One cylinder barrel a year is needed for the CO2 ram of a combat robot, in which a 100 mm piston with a polyurethane seal and a guide ring runs 159 mm at about 1 m/s under up to 69 bar. It is clamped between two end caps whose faces stand 230 mm apart; their 99.9 mm spigots enter it by 12 mm at the rear and 8 mm at the front, and the rear spigot carries an O-ring that begins 4 mm from the barrel's end. Four 10 mm tie rods pass outside it on an 88 mm square, a switch on its outside must sense a magnet on the piston, and every gram counts.

A switch that senses a magnet through the wall rules out ordinary steel, and mass favours aluminium, so the barrel is seamless 6061-T6 tube.

The tie rods leave room for 114 mm across. An outside diameter of 110 mm clears them by 2.2 mm and gives a 5 mm wall. At 6.9 MPa the stress at the bore is 6.9 × (55² + 50²) / (55² − 50²) = 73 MPa, far below the alloy's yield.

The tube is faced to 230 mm, as its ends set the distance between the caps. Bare aluminium would soon score under the seal and guide ring, so the bore is honed to 100 mm and hard-anodised.

Each end opens to 101.6 mm over a 2.5 mm taper. This lets the seals slide in without being cut, and ends 1.5 mm before the O-ring, which therefore seals on the full bore.

The part in FreeCAD (millimetres):

```python
"""Barrel. Honed and hard-anodised tube, with lead-ins for the seals."""

import FreeCAD as App
import Part
from FreeCAD import Vector

BORE, STROKE = 100, 159
BARREL_D = 110
CAP_FACE = 60
SPIGOT_L = 12
PISTON_AT = CAP_FACE + SPIGOT_L + 3
PISTON_L = 38
STOP_RING = (68, 36, 10)  # ends the stroke 10 short of the front cap
GLAND_AT = PISTON_AT + PISTON_L + STROKE + STOP_RING[2]
GLAND_SPIGOT = 8


def turned(*profile):
    """A round piece about Z from its half section of (diameter, z) corners."""
    points = [Vector(d / 2, 0, z) for d, z in profile]
    face = Part.Face(Part.makePolygon(points + points[:1]))
    return face.revolve(Vector(0, 0, 0), Vector(0, 0, 1), 360)


BARREL_L = GLAND_AT + GLAND_SPIGOT - CAP_FACE

result = turned((BORE + 1.6, 0), (BARREL_D, 0), (BARREL_D, BARREL_L), (BORE + 1.6, BARREL_L), (BORE, BARREL_L - 2.5), (BORE, 2.5))
Part.show(result)
```
